Design the end knob for a sliding tie holder; 4,000 a year. It has three jobs: a fingertip grip to draw the holder out, a stop that keeps ties from sliding off, and a stop against the bar when the holder is pushed home.

The holder is a 4 mm steel rod with a knurled end and a 0.3 mm chamfer, and the knob takes its last 4 mm. It must stay on under a 50 N pull without any fastener showing. The rod comes out of a 4.5 mm hole in the end of a wooden bar, which is flat above the hole's axis and rounds away below it at a radius of 12 mm, and the knob closes against the flat part. It may stand no more than 10 mm out from there. Silk ties pass over it, so there can be no edges that catch. It is handled daily in a bedroom.

A ball's only edge is the rim of its flat, to be tested with silk. At 7 mm in diameter it stands 1.5 mm above the rod all round, enough to hold a tie back and to pinch between two fingers.

The side towards the bar is cut flat, 2.5 mm from the ball's centre. The flat is 4.9 mm across, just larger than the 4.5 mm hole, so it can't follow the rod in. It bears on the bar only above the rod's axis; below, the bar's rounding leaves a gap of up to 0.25 mm. The knob stands 6 mm out from the bar.

The bore is 3.95 mm for a 4 mm rod, a press fit with 0.05 mm of interference plus the knurl, and 4 mm deep. That leaves 2 mm of metal at the front, or 0.8 mm beyond the point of an ordinary 118 degree drill, so nothing shows. The wall is only about 0.5 mm at the lip and 1.5 mm at the ball's middle; the hold under 50 N is to be tested.

Free-cutting brass C360 lets a lathe turn, drill and part it in one chucking. Dark nickel plating finishes it.

The part in FreeCAD (millimetres):

```python
"""Ball. Its flat lies on z = 0, the ball below."""

import FreeCAD as App
import Part
from FreeCAD import Vector

ball_d, ball_flat = 7, 2.5
ball_drill = 3.95
ball_depth = 4

above_flat = Part.makeBox(
    2 * ball_d, 2 * ball_d, ball_d, Vector(-ball_d, -ball_d, 0)
)
drill = Part.makeCylinder(ball_drill / 2, ball_depth, Vector(0, 0, -ball_depth))

ball = Part.makeSphere(ball_d / 2, Vector(0, 0, -ball_flat))
ball = ball.cut(above_flat).cut(drill)

result = ball
Part.show(result)
```
